- Carries the joints between an alarm's two leads and the two cores of a relay cable, under the steel top wall of a microscope panel.
- Datum: the first of two M3 standoffs, seen from below with the panel's front upward; x right, y to the front, mm. The second standoff is at x -16.
- Both standoffs are earthed, 4.2 across, and hold the plate 8.5 from the wall.
- A cable-tie mount, 8.5 across, is screwed onto the first standoff over the plate. A 7 mm washer sits on the second.
- Each joint clamps two M3 ring terminals and can be undone with a spanner. Room for one spare joint is wanted.
- Electrical: 24 V, 5 mA; the joints are insulated from the panel and each other.
- Room: a neighbouring plate starts at x 20, a cable grommet at y -24.5.
- 5 to 40 °C, 200 a year.

The joints have to be live posts held clear of an earthed steel wall. A flat insulating plate on the two standoffs does that, with an M3 brass screw as each post. The screw heads leave 6.1 mm of air to the wall.

The two working posts stand at x 4.5, y ±7.5. That is 15 mm apart, so the nuts have more than 8 mm between them for ring terminals and a spanner. Each nut clears the cable-tie mount by 1.3 mm. The spare post is at x 11, y 0.

A pull on the tied cable goes through the mount's screw into the standoff, so the plate is only clamped and needs no ribs. It is 2 mm phenolic laminate, 38 x 28 mm, and ends 4 mm before its neighbour and 10.5 mm before the grommet.

All five holes are 3.4 mm, M3 clearance, so one drill makes them. The outline is milled from sheet.

The model, in build123d:

```python
"""Terminal plate. The first standoff, the brief's datum, is at (-46, -9.5) here; x and y run as in the brief, z from the plate's wall side down."""

from build123d import *

M3_CLEAR = 3.4
PHENOLIC = 2
TIE_SCREWS, TIE_POSTS = [(-46, -9.5), (-62, -9.5)], [(-41.5, -2), (-35, -9.5), (-41.5, -17)]
CUT = Mode.SUBTRACT


def holes(d, places, origin=(0, 0)):
    with Locations(origin), Locations(*places):
        Circle(d / 2, mode=CUT)


with BuildPart() as plate:
    with BuildSketch():
        with Locations((-49, -9.5)):
            RectangleRounded(38, 28, 0.5)
        holes(M3_CLEAR, TIE_SCREWS + TIE_POSTS)
    extrude(amount=PHENOLIC)

result = plate.part
```
